Fifty survey drones a year need a deck for the electronics under the wing, between a rear frame whose front face is at y = −150 and a middle frame whose rear face is at y = 66, both 3 mm thick. On the centre line it carries a power board with M3 posts at 60 × 56 mm round y = 16 and an autopilot on dampers at 50 × 44 mm round y = −51, with a 24 × 42 mm motor controller and two small radios side by side at y = −121; a 3 mm keel props it from below along the centre line, with tabs 12 mm long at y = −110 and −20, and two upright 3 mm guards stand on it with their inner faces at x = ±36, centred at y = −33. At the deck's height the pod is about 90 mm wide inside at the rear frame and at least 110 mm from y = −95 forward, and the few hundred grams on the deck see 4 g.

The load is small, so the deck's real work is to put everything in its place. Laser-cut 3 mm plywood does that in one flat piece.

It is 88 mm wide and narrows behind y = −95 to 72 mm, following the pod. Two 20 mm tabs at each end enter the frames, and two slots on the centre line take the keel's tabs. The keel carries its middle, so the sheet needs no stiffeners.

Board and autopilot each get four 3.4 mm holes for screws from below, and a rounded window between the holes: 46 × 46 mm under the board and 36 × 34 mm under the autopilot. The strip left between the windows carries the front keel slot.

The rear stays unbroken apart from the other keel slot, as the controller and radios are taped down there. Slots of 3.3 × 20.3 mm hold the guards, with nearly 5 mm of wood outside them.

CAD program (build123d, mm):

```python
"""Avionics tray."""

from build123d import *

SIDES = (1, -1)  # right, left
M3_CLEAR = 3.4
PLY, SLOT_PLAY = 3, 0.3
POD_JOINT = 58
POD_LAP = 8
MID_FRAME_Y = POD_JOINT + POD_LAP
REAR_FRAME_Y = -153
TAB_W = 20
TAB_X = 18
KEEL_TAB = 12
KEEL_TABS = (-110, -20)
AVIONICS_TRAY = ((REAR_FRAME_Y + PLY, 36), (-95, 44), (MID_FRAME_Y, 44))
BOARD_Y = 16
BOARD_SCREWS = (60, 56)
AUTOPILOT_Y = -51
DAMPER_SCREWS = (50, 44)
GUARD_X = 36
GUARD_Y = -33


def corners(width, length):
    return [(i * width / 2, j * length / 2) for j in SIDES for i in SIDES]


def keel_slots(*places):
    with Locations(*places):
        Rectangle(PLY + SLOT_PLAY, KEEL_TAB + SLOT_PLAY, mode=Mode.SUBTRACT)


def tabs(xs, y):
    with Locations(*((x, y + PLY / 2) for x in xs)):
        Rectangle(TAB_W, PLY)


def tray_plan(rows):
    Polygon(*((w, y) for y, w in rows), *((-w, y) for y, w in rows[::-1]), align=None)


with BuildPart() as tray:
    with BuildSketch():
        tray_plan(AVIONICS_TRAY)
        tabs((TAB_X, -TAB_X), MID_FRAME_Y)
        tabs((TAB_X, -TAB_X), REAR_FRAME_Y)
        keel_slots(*((0, y) for y in KEEL_TABS))
        for y, screws in ((BOARD_Y, BOARD_SCREWS), (AUTOPILOT_Y, DAMPER_SCREWS)):
            with Locations((0, y)):
                RectangleRounded(screws[0] - 14, screws[1] - 10, 6, mode=Mode.SUBTRACT)
                with Locations(*corners(*screws)):
                    Circle(M3_CLEAR / 2, mode=Mode.SUBTRACT)
        with Locations(*((side * (GUARD_X + PLY / 2), GUARD_Y) for side in SIDES)):
            Rectangle(PLY + SLOT_PLAY, TAB_W + SLOT_PLAY, mode=Mode.SUBTRACT)
    extrude(amount=PLY)

result = tray.part
```
